A child's thumb rocks this lever to drive a toy: one way presses one switch, the other way a second. Two go in each handset, so 200,000 a year.

Take the pivot axis as datum, in mm. The bearings are 2.84 across, lie between 7.8 and 11.6 from the centre on both sides, and are closed from above at assembly. Square to the axis, 7.4 either side of the centre, are the two switch domes, with their tops 1.55 below the axis. Each closes after 1.0 at 3.5 N and must not be pressed beyond 1.8. Nothing else centres the lever.

It comes up through a round hole, 19.6 across, whose edge is 10.95 above the axis. The lever should meet that edge at 11.5 degrees of tilt, and the thumb should need less than 2 N.

The hole sets the thickness. A body 14.7 mm across, slightly wider at its foot, meets the edge at 11.5 degrees. At 7.4 mm from the pivot that is about 1.5 mm of dome travel: past the 1.0 that closes the switch and short of the 1.8 that would damage it.

The top stands 16.95 mm above the axis. With the thumb about 16 mm up, 3.5 N × 7.4 / 16 is 1.6 N.

Two 2.6 mm stubs form the pivot. Square to them, two toes 4 mm wide reach out to 9.4 mm, over the domes. They lie 0.05 mm above the domes at rest, so the domes bring the stick back to the middle with hardly any free play.

The body is a hollow cap with 1.5 mm walls and a domed top. It is moulded in ABS and parted through the stubs' centre line, so they come out round without slides.

The part in CadQuery (millimetres):

```python
"""Stick."""

import math
import cadquery as cq

WALL = 1.5
STICK_D = 15
STICK_TOP = 21
STICK_PIVOT = 4.05
STUB_D = 2.6
STUB_END = 11.6
TOE_END = 9.4
TOE_DROP = 1.5


def domed(r, bottom, top, crown):
    """A solid, slightly tapered plug with a domed top."""
    dome_r = (r**2 + crown**2) / (2 * crown)
    half = math.asin(r / dome_r) / 2
    middle = (dome_r * math.sin(half), top - dome_r * (1 - math.cos(half)))
    return (
        cq.Workplane("XZ")
        .moveTo(0, bottom)
        .lineTo(r + 0.015 * (top - bottom), bottom)
        .lineTo(r, top - crown)
        .threePointArc(middle, (0, top))
        .close()
        .revolve(360, (0, 0, 0), (0, 1, 0))
    )


def cap(d, bottom, top, crown, wall):
    """A hollow key with a domed top."""
    return domed(d / 2, bottom, top, crown).cut(domed(d / 2 - wall, bottom, top - wall, crown))


def make_stick():
    stick = cap(STICK_D - 0.3, -TOE_DROP, STICK_TOP - STICK_PIVOT, 3, WALL)
    stub = cq.Workplane("YZ", origin=(6.8, 0, 0)).circle(STUB_D / 2).extrude(STUB_END - 6.8)
    toe = (
        cq.Workplane("XY", origin=(0, 0, -TOE_DROP))
        .center(0, (6.6 + TOE_END) / 2)
        .rect(4, TOE_END - 6.6)
        .extrude(TOE_DROP + 0.3)
    )
    for turn in (0, 180):
        stick = stick.union(stub.rotate((0, 0, 0), (0, 0, 1), turn))
        stick = stick.union(toe.rotate((0, 0, 0), (0, 0, 1), turn))  # presses a dome
    return stick


result = make_stick()
```
